- The lower plate of a prosthetic foot: it takes the heel's landing and carries the forefoot.
- Datum: the heel's end on the ground, with x forward and z up.
- Front: a steel spring's flat pad, 40 mm wide, lies on it at z 8.8, bedded in epoxy. Four M6 countersunk screws come from below at x 174 and 189.5, y ±12.5.
- Heel: a soft wedge, 36 x 36 mm, stands on it at z 11, from x 46 to 82.
- Room: inside a foot cover 270 mm long and 94 mm wide at the ball, whose floor reaches z 2.6. The cover grips the plate by its edges.
- Heel strike: 1,760 N upwards at about x 30. Push-off is as hard, under the ball.
- Moisture; low mass matters.
- 2,000 a year.

Heel strike sets the thickness. The heel overhangs the wedge's middle by 34 mm, so 1,760 N bends the plate with 60 N·m. At 8 mm thick and about 40 mm wide that gives some 140 MPa, which 7075-T6 should bear for many steps at a third of steel's weight.

The steel pad sits 2.2 mm lower than the wedge, so the top is milled down on a ramp from x 86 to 140, and the forepart is 5.8 mm thick. The underside stays flat at z 3, just above the cover's floor.

The outline is waisted in the middle and widens to 55 mm at the ball. An 8 mm slit runs from x 150 to the toe and ends in a 10 mm hole, which spares it a sharp corner. The screw heads sink flush.

The outline is cut from sheet by waterjet, with no tool to pay for; only ramp and holes need machining. A laser would leave fine cracks in the edges of 7075, which bend with the full 140 MPa, so it is ruled out, and the cut edges are smoothed. Anodising protects the plate, and under the pad the epoxy stops fretting and keeps steel from aluminium.

The part in build123d (millimetres):

```python
"""Sole leaf. Here z starts at its underside, 3 mm above the ground."""

import math
from build123d import *

PZ = (0, 0, 1)
SIDES = (1, -1)


def symmetric(half):
    """A whole outline from the corners on one side of its first axis."""
    return [*half, *((u, -v, *r) for u, v, *r in reversed(half))]


LEAF_W = 40
LEAF_SEAT = 8.8
SOLE_Z, SOLE_T = 3, 8
SOLE_LEAF = symmetric([(13, 18, 15), (62, 20.5, 100), (125, 16.5, 100), (182, 28, 60), (222, 25, 18)])
SOLE_RAMP = (86, 140)  # between them its top falls to the steel pad's seat
SOLE_SLIT_W, SOLE_SLIT_FROM, SOLE_SLIT_D = 8, 150, 10
SOLE_SCREWS = [(x, 12.5 * s) for x in (174, 189.5) for s in SIDES]
SOLE_HOLE_D, SOLE_SINK_D = 6.6, 13.6  # for ISO 10642 M6
SHELL_ROWS = [
    (0, -6, 6, 16, 36, 2, 2, 24),
    (2, -14, 14, 9, 52, 2.1, 2.3, 23),
    (6, -21, 21, 3, 72, 2.2, 3, 22),
    (14, -27, 27, 0, 96, 2.3, 4, 21),
    (32, -32, 32, 0, 114, 2.4, 4.5, 20),
    (56, -34, 34, 0, 118, 2.4, 4.5, 19),
    (86, -35, 37, 0, 89, 2.3, 4.5, 17),
    (116, -38, 41, 0, 65, 2.1, 4.5, 15),
    (152, -43, 45, 0, 52, 2.1, 5, 13),
    (190, -47, 47, 0, 36, 2.5, 5, 12),
    (215, -46, 45, 0, 29, 3.2, 5, 12),
    (232, -44, 30, 1, 24, 3.2, 4, 12),
    (245, -36, 6, 6, 18, 2.4, 2.5, 12),
]


def outline(plane, corners):
    with BuildSketch(plane) as sketch:
        Polygon(*(c[:2] for c in corners), align=None)
        for u, v, *radius in corners:
            if radius:
                fillet(sketch.vertices().sort_by_distance((u, v, 0))[0], radius[0])
    return sketch.sketch


def prism(plane, corners, start, end, mode=Mode.ADD):
    return extrude(outline(plane.offset(start), corners), end - start, dir=plane.z_dir, mode=mode)


def half_section(profile, plane=Plane.XZ):
    """What lies between a turned profile and its axis."""
    points = [(0, profile[0][1]), *((d / 2, z, *r) for d, z, *r in profile), (0, profile[-1][1]), (0, profile[0][1])]
    with BuildSketch(plane) as sketch:
        with BuildLine():
            for a, b in zip(points, points[1:]):
                if len(b) > 2:
                    RadiusArc(a[:2], b[:2], b[2])
                elif math.dist(a[:2], b) > 1e-6:
                    Line(a[:2], b)
        make_face()
    return sketch.sketch


def turn(profile, mode=Mode.ADD, at=(0, 0, 0), along=PZ):
    place = Plane(at, z_dir=along)
    return revolve(half_section(profile, Plane(at, place.x_dir, -place.y_dir)), Axis(at, along), mode=mode)


def slit_plate(plane, corners, start, width, eye):
    """A leaf's outline with the toe slit, which ends in a round hole."""
    with BuildSketch(plane) as plate:
        add(outline(Plane.XY, corners))
        with Locations((start, 0)):
            Circle(eye / 2, mode=Mode.SUBTRACT)
            Rectangle(200, width, align=(Align.MIN, Align.CENTER), mode=Mode.SUBTRACT)
    return plate.sketch


def sole_outline():
    return slit_plate(Plane.XY, SOLE_LEAF, SOLE_SLIT_FROM, SOLE_SLIT_W, SOLE_SLIT_D)


with BuildPart() as leaf:
    extrude(sole_outline(), SOLE_T, dir=PZ)
    thin, end = LEAF_SEAT - SOLE_Z, SHELL_ROWS[-1][0]
    prism(Plane.XZ, [(SOLE_RAMP[0], SOLE_T), (SOLE_RAMP[1], thin), (end, thin), (end, SOLE_T)], -LEAF_W, LEAF_W, Mode.SUBTRACT)
    for at in SOLE_SCREWS:
        turn([(SOLE_SINK_D, 0), (SOLE_HOLE_D, (SOLE_SINK_D - SOLE_HOLE_D) / 2), (SOLE_HOLE_D, SOLE_T)], Mode.SUBTRACT, (*at, 0))

result = leaf.part
```
